- Leads exhaust gas from a two-stroke's cylinder into a welded steel silencer, and becomes part of that weldment.
- Datum: the centre of the exhaust port. The port is 22 x 11 mm with 3.5 mm corners, in a flat face 28.5 mm from the cylinder's axis, behind a 0.5 mm gasket.
- Two M4 screws, 15 mm to each side of the datum, clamp the silencer through this part.
- The silencer's inlet plate is flat, 40 mm wide and 60 mm high.
- A water jacket of 32 mm radius, on the cylinder's axis, begins 7.8 mm above the datum. The hot silencer must stand clear of it.
- Hot gas, vibration, outdoor use.
- 60 a year.

Bolted straight to the port, the silencer's inlet plate would sit 29 mm from the cylinder's axis and run into the 32 mm jacket. This spacer is 8 mm thick and moves the plate out to 37 mm, which leaves 5 mm of air between the plate and the jacket.

The neck is hot steel too, and it comes much closer. With 2 mm of land above and below the port it would be 15 mm high. Its top edge would then be 7.5 mm above the datum, only 0.3 mm under the jacket, and the play of the M4 screws in their 4.5 mm holes can take 0.25 mm of that. With paint and milling tolerance such a neck could touch the jacket. So it is 14 mm high: that leaves a gap of 0.8 mm, or 0.55 mm with the play taken up, and 1.5 mm of land above and below the port.

It is mild steel because it is welded to the silencer, and it is painted with it. A block this small is simply milled.

The opening repeats the port, 22 x 11 mm, so the gas meets no step. The outline is 38 x 14 mm, with 4 mm corners. The two 4.5 mm screw holes leave 1.75 mm of metal towards the port and the same at the ends. That is a narrow land for the gasket, so the face has to be flat after welding.

The model, in FreeCAD:

```python
"""Exhaust neck."""

import FreeCAD as App
import Part
from FreeCAD import Vector

CLEAR = {2: 2.4, 2.5: 2.9, 3: 3.4, 4: 4.5, 5: 5.5, 6: 6.6}
EXHAUST_PORT = (22, 11, 3.5)
EXHAUST_BOLT = 15
NECK_SIZE = (38, 14)  # its top edge stays 0.8 under the water jacket
NECK_T = 8


def holes(d, at, depth):
    return [Part.makeCylinder(d / 2, depth, Vector(x, y, 0)) for x, y in at]


EXHAUST_BOLTS = [(-EXHAUST_BOLT, 0), (EXHAUST_BOLT, 0)]


def rounded_box(length, width, radius, height):
    box = Part.makeBox(length, width, height, Vector(-length / 2, -width / 2, 0))
    upright = [e for e in box.Edges if e.BoundBox.ZLength > height / 2]
    return box.makeFillet(radius, upright)


def port_flange(thickness):
    flange = rounded_box(*NECK_SIZE, 4, thickness)
    port = rounded_box(*EXHAUST_PORT, thickness)
    return flange.cut([port] + holes(CLEAR[4], EXHAUST_BOLTS, thickness))


def make_exhaust_neck():
    return port_flange(NECK_T)


result = make_exhaust_neck()
Part.show(result)
```
